The main switch and charge socket of a battery-powered medical machine sit low in its column, behind a removable door. They must stay in place when the door comes off. This part holds them.

Datum: the line through two M4 threads in the top face of the column's foot, at y = ±62; x runs toward the door, z up.
- Switch and socket are 22 mm panel units with axes along x, at y = ±35, z = 36. Their 28 mm heads pass through 32 mm holes in the door.
- The door's inner face is at x = 27.5.
- A battery begins above z = 79.
- Plugging in the charger pushes with about 50 N.
- Indoors, inside the housing.
- 100 a year.

An angle does this job: one flange on the foot, one upright behind the door. I laser-cut it from 2 mm 5052 sheet, which takes a tight bend, and fold it once with a 2 mm inside radius.

The upright's face stands at x = 26, 1.5 mm short of the door, so the door closes without touching it. It ends at z = 58, well under the battery. The part is 140 mm wide, enough to put the two 4.5 mm screw holes outside the controls, where a short hex key reaches them. The control holes are 22.3 mm, the usual size for 22 mm units.

A 50 N push acts about 35 mm above the flange: 1.75 N m on a section of 140 × 2 mm gives 19 MPa. Being out of sight and dry, the part is only tumbled to take off its edges.

The model, in build123d:

```python
"""Inlet bracket. The axes run as in the brief, but its datum, the line through the two M4 threads, lies here at x = 76, z = 16; z = 0 is the underside of the column's foot."""

import math
from build123d import *

COL_DOOR = 105
FOOT_T = 16
INLET_Y, INLET_Z, PANEL_HOLE = 35, 52, 22.3  # IEC 60947-5-1 hole for 22 mm controls


def grid(us, vs):
    return [(u, v) for u in us for v in vs]


def both(v):
    return (-v, v)


INLET_SCREWS = grid([76], both(62))
INLET_PATH = [(66, FOOT_T + 1), (101, FOOT_T + 1, 3), (101, 74)]
ADD = Mode.ADD
CUT = Mode.SUBTRACT


def level(axis, a, b):
    """The sketch plane from which an extrusion fills a to b."""
    return {"x": Plane.YZ.offset(min(a, b)), "y": Plane.XZ.offset(-max(a, b)), "z": Plane.XY.offset(min(a, b))}[axis]


def corner(before, at, after):
    """Start, middle and end of the arc that rounds a corner, and its turn in degrees (left is positive)."""
    a, p, b = (Vector(*q[:2]) for q in (before, at, after))
    coming, going, r = (p - a).normalized(), (b - p).normalized(), at[2] if len(at) > 2 else 0
    turn = math.atan2(coming.cross(going).Z, coming.dot(going))
    reach = r * math.tan(abs(turn) / 2)
    middle = p + (going - coming).normalized() * (r / math.cos(turn / 2) - r) if r else p
    return p - coming * reach, middle, p + going * reach, math.degrees(turn)


def outline(points):
    """The face inside corners (u, v) or (u, v, radius)."""
    arcs = [corner(points[k - 1], p, points[(k + 1) % len(points)]) for k, p in enumerate(points)]
    edges = []
    for last, (start, middle, end, _) in zip(arcs[-1:] + arcs, arcs):
        if (start - last[2]).length > 1e-6:
            edges.append(Edge.make_line(last[2], start))
        if (end - start).length > 1e-6:
            edges.append(Edge.make_three_point_arc(start, middle, end))
    return Face(Wire(edges))


def prism(shape, a, b, axis="z", mode=ADD, taper=0):
    with BuildSketch(level(axis, a, b)) as sketch:
        add(outline(shape) if isinstance(shape, list) else shape)
    extrude(sketch.sketch, abs(b - a), taper=taper, mode=mode)


def boss(d, a, b, spots=((0, 0),), axis="z", mode=ADD):
    with BuildSketch(level(axis, a, b)) as sketch:
        with Locations(*spots):
            Circle(d / 2)
    extrude(sketch.sketch, abs(b - a), mode=mode)


def holes(d, a, b, spots=((0, 0),), axis="z"):
    boss(d, a, b, spots, axis, CUT)


def strip(path, thickness, a, b, axis="z"):
    """A bent strip on its centre line, from a to b wide."""
    sides = {1: [], -1: []}
    for k, p in enumerate(path):
        turn = corner(path[k - 1], p, path[k + 1])[3] if 0 < k < len(path) - 1 else 0
        heading = (Vector(*path[max(k, 1)][:2]) - Vector(*path[max(k, 1) - 1][:2])).normalized()
        across = heading.rotate(Axis.Z, 90 + turn / 2) * (thickness / 2 / math.cos(math.radians(turn / 2)))
        for side, points in sides.items():
            points.append((p[0] + side * across.X, p[1] + side * across.Y, p[2] - side * math.copysign(thickness / 2, turn) if turn else 0))
    prism(sides[1] + sides[-1][::-1], a, b, axis)


with BuildPart() as part:
    strip(INLET_PATH, 2, -70, 70, "y")
    holes(PANEL_HOLE, 95, COL_DOOR, grid(both(INLET_Y), [INLET_Z]), "x")
    holes(4.5, FOOT_T, FOOT_T + 2, INLET_SCREWS)

result = part.part
```
